Two depth cameras look out of a delivery robot's head. A pair of identical ribs, 45 mm apart, holds both cameras and a crossbar; design the rib. Yearly need: 400.

Coordinates are x forward of the robot's axis and z above the floor. The ribs hang under a 5 mm frame plate whose underside is at z 812 and whose front edge is at x 200. M4 screws come down through it at x 174 and 192. The upper camera's back is centred at x 242, z 827, and looks 15 degrees below level. The lower one's is at x 224, z 810, and looks 50 degrees below. Each camera is 25 mm high and has one M3 thread per rib, 4 mm deep, in the middle of its back.

An 8 mm steel bar crosses at x 245.3, z 848.9, and is bonded in. Staff lift the robot's head by it: 100 N upward, shared by both ribs. The cameras' angles must not drift.

Two camera angles, a bar and a bolted foot all lie in one plane, so a flat rib can hold them all. Milled from 8 mm 6061-T6 in one outline, both camera seats come from the same set-up, and no bend or joint can shift them against each other. A folded sheet would add a bend's tolerance to each angle.

The foot is 10 mm deep and tapped M4 right through. From there the rib climbs forward along the lower camera's back, then the upper one's, and ends in an eye with an 8.1 mm bore for the bonded bar.

Behind the cameras it is 9 and 17 mm deep. M3 x 12 and M3 x 20 screws pass through and reach 3 mm into threads of 4 mm.

Lifting puts 50 N on each rib. At the foot's front screw hole, 53 mm behind the bar, that gives 50 x 53 / 67 = 40 MPa, well below the alloy's yield of about 240 MPa.

The part in build123d (millimetres):

```python
"""Camera rib. Two of these hang under the top frame's front edge; they hold both depth cameras at their angles, and the head bar."""

import math
from build123d import *

BOND = 0.1  # glue line
SCREEN_AT, SCREEN_SLOPE = (235, 0, 883), 35
CLEAR = {3: 3.4, 4: 4.5, 5: 5.5, 6: 6.6}  # clearance holes, ISO 273
FRAME_Z = 812
CAMERAS = [((242, 827), 15), ((224, 810), 50)]  # middle of the back in x, z; degrees below level
RIB_T = 8
RIB_DEEP = (17, 9)
RIB_FOOT = 10
RIB_SCREW_X = (174, 192)
HEAD_BAR = (28, 0, -22)
HEAD_BAR_D = 8


def sin(degrees):
    return math.sin(math.radians(degrees))


def cos(degrees):
    return math.cos(math.radians(degrees))


def tan(degrees):
    return math.tan(math.radians(degrees))


def outline(corners, inset=0):
    """A face with rounded corners, given anticlockwise; inset draws a convex one in all round."""
    points = [Vector(u, v) for u, v, _ in corners]
    edges, tips = [], []
    for k, (point, (_, _, radius)) in enumerate(zip(points, corners)):
        come, go = (point - points[k - 1]).normalized(), (points[(k + 1) % len(points)] - point).normalized()
        half = math.acos(come.dot(go)) / 2
        point = point + Vector(0, 0, 1).cross(come + go).normalized() * inset / math.cos(half)
        radius = max(radius - inset, 0.5) if radius else 0
        tips.append((point - come * radius * math.tan(half), point + go * radius * math.tan(half)))
        if radius:
            edges.append(Edge.make_tangent_arc(tips[-1][0], come, tips[-1][1]))
    edges += [Edge.make_line(a[1], b[0]) for a, b in zip(tips, tips[1:] + tips[:1])]
    return Face(Wire(edges))


SCREEN = Plane(SCREEN_AT, x_dir=(cos(SCREEN_SLOPE), 0, -sin(SCREEN_SLOPE)), z_dir=(sin(SCREEN_SLOPE), 0, cos(SCREEN_SLOPE)))
BAR_AT = SCREEN.from_local_coords(HEAD_BAR)


def holes(plane, points, diameter, depth):
    """Cutters from plane down against its normal."""
    return [Solid.make_cylinder(diameter / 2, depth, Plane(plane.from_local_coords(p), z_dir=-plane.z_dir)) for p in points]


CAMERA_PLACES = [Pos(x, 0, z) * Rot(0, dip, 0) for (x, z), dip in CAMERAS]

def spot(k, back, up):
    point = (CAMERA_PLACES[k] * Pos(-back, 0, up)).position
    return point.X, point.Z

def by_bar(along, up):
    point = SCREEN.from_local_coords(Vector(HEAD_BAR) + (along, 0, up))
    return point.X, point.Z

def on_slope(back, z):
    x, height = spot(1, back, 0)
    return x - (height - z) * tan(CAMERAS[1][1]), z

heel, sole, eye, (upper, lower) = RIB_SCREW_X[0] - 6, FRAME_Z - RIB_FOOT, HEAD_BAR_D - 0.8, RIB_DEEP
corners = [((heel, FRAME_Z), 1), ((heel, sole), 1), (on_slope(0, sole), 1), (spot(1, 0, 15), 3.5), (spot(0, 0, -6), 1), (spot(0, 0, 13.5), 3.5), (by_bar(eye, -2), 3),
           (by_bar(eye, eye), 5), (by_bar(-12, eye), 4), (spot(0, upper, 8), 4), (spot(0, upper, -9), 3.5), (spot(1, lower, 4), 3.5), (on_slope(lower, FRAME_Z), 3.5)]
with BuildPart() as rib:
    extrude(Plane.XZ * outline([(*point, radius) for point, radius in corners]), RIB_T / 2, both=True)
    add(holes(Plane.XY.offset(FRAME_Z), [(x, 0) for x in RIB_SCREW_X], 4, RIB_FOOT), mode=Mode.SUBTRACT)
    add(holes(Plane.XZ.offset(RIB_T / 2), [(BAR_AT.X, BAR_AT.Z)], HEAD_BAR_D + BOND, RIB_T), mode=Mode.SUBTRACT)
    for place, deep in zip(CAMERA_PLACES, RIB_DEEP):
        add(holes(Plane(place * Rot(0, 90, 0)), [(0, 0)], CLEAR[3], deep), mode=Mode.SUBTRACT)

result = rib.part
```
